- Cushions the forearm inside the rigid cuff of a hand orthosis.
- The cuff is an arch open underneath: inside radius 44 mm, 33 mm long, with straight legs below the radius's centre.
- Slots for the wrist strap, with their rounded mouths, begin 3 mm below that centre and must stay clear.
- The forearm is 70 mm wide and 52 mm deep.
- A strap pulls the cuff down with up to about 100 N.
- Next to bare skin for an hour a day; replaced by hand when worn.
- One per orthosis, 50 a year.

The gap to fill is 88 mm across for a 70 mm forearm. Foam 8 mm thick leaves 72 mm, so the arm goes in without force and the strap does the closing.

A flat strip bends into the arch by itself, so it is cut from sheet, with no moulding. It covers 170 degrees of the bore. Its ends stop about 4 mm above the radius's centre, some 7 mm clear of the strap slots' mouths. Measured at mid-thickness, the strip is 40 × 2.97 = 119 mm long.

Its width is 36.5 mm, 3.5 mm more than the cuff. The extra stands out behind, so the forearm meets foam before the cuff's hard rear edge. The strip sticks on with its own adhesive and peels off for replacement.

The part in build123d (millimetres):

```python
"""Cuff pad."""

from build123d import *

CUFF_R = 50
CUFF_WALL = 6  # in the legs
CUFF_BORE_R = CUFF_R - CUFF_WALL
CUFF_LENGTH = 33
PAD_THICK = 8
PAD_PROUD = 3.5  # behind the cuff
PAD_WRAP = 170  # degrees round the cuff's bore

with BuildPart() as pad:
    with BuildSketch(Plane.YZ.offset(-PAD_PROUD)):
        with BuildLine():
            outer = CenterArc((0, 0), CUFF_BORE_R, 90 - PAD_WRAP / 2, PAD_WRAP)
            inner = CenterArc((0, 0), CUFF_BORE_R - PAD_THICK, 90 - PAD_WRAP / 2, PAD_WRAP)
            Line(outer @ 0, inner @ 0)
            Line(outer @ 1, inner @ 1)
        make_face()
    extrude(amount=CUFF_LENGTH + PAD_PROUD)

result = pad.part
```
